Clamp a nylon propeller to the shaft of a quadcopter motor that turns anticlockwise, seen from above. The shaft's M5 × 0.8 thread stands 6 mm above the propeller's hub, which is 13 mm across with a 5.1 mm bore. Friction under the hub, on a 10 mm face, has to pass 0.12 N·m, and the propeller lifts with 10 N.

Rental staff change propellers many times a day with an 8 mm spanner. The nut must not work loose in flight, and no thread end may be left bare for fingers. Weight on the rotor should be small. Two go on each craft, 2,000 a year.

The thread is right-handed. On an anticlockwise rotor, drag holds the propeller back clockwise, and that tightens the nut.

With friction of 0.2 at a mean radius of 3.8 mm, passing 0.12 N·m takes about 160 N of clamping. Spread over the nut's foot, that is about 6 MPa on the nylon. So aluminium is strong enough, and it keeps the rotor light.

The nut is turned from 8 mm hexagon bar. The hexagon is left only 2.8 mm high, enough for a thin spanner. Above it the body curves in to a small blunt tip at 12 mm, which removes weight and covers the thread. The hole is blind: 7.2 mm of thread takes the shaft's 6 mm with room to tighten, and the drill goes on to 8.4 mm for the tap's lead. Both ends of the hexagon are chamfered.

The model, in build123d:

```python
"""Red nut."""

import math
from build123d import *

PROP_THREAD = 5
PROP_PITCH = 0.8
NUT_AF, NUT_HEX_H, NUT_H, NUT_TIP_D, NUT_BELLY = 8, 2.8, 12, 2.4, (3.1, 8)
NUT_THREAD_L, NUT_DRILL_L = 7.2, 8.4


def drill_point(d):
    return d / 2 / math.tan(math.radians(70))


flat, corner, core, edge = NUT_AF / 2 - 0.1, NUT_AF / 2 + 0.7, (PROP_THREAD - PROP_PITCH) / 2, 0.45
with BuildPart() as nut:
    with BuildSketch(Plane.XZ):
        with BuildLine():
            Polyline((NUT_TIP_D / 2 - 0.6, NUT_H), (0, NUT_H), (0, NUT_DRILL_L + drill_point(2 * core)), (core, NUT_DRILL_L), (core, NUT_THREAD_L), (PROP_THREAD / 2, NUT_THREAD_L),
                     (PROP_THREAD / 2, 0), (flat, 0), (corner, edge), (corner, NUT_HEX_H - edge), (flat, NUT_HEX_H))
            ThreePointArc((flat, NUT_HEX_H), NUT_BELLY, (NUT_TIP_D / 2 + 0.3, NUT_H - 0.6))
            Line((NUT_TIP_D / 2 + 0.3, NUT_H - 0.6), (NUT_TIP_D / 2 - 0.6, NUT_H))
        make_face()
    revolve(axis=Axis.Z)
    with BuildSketch():
        RegularPolygon(NUT_AF / 2, 6, major_radius=False)
    extrude(amount=NUT_H, mode=Mode.INTERSECT)

result = nut.part
```
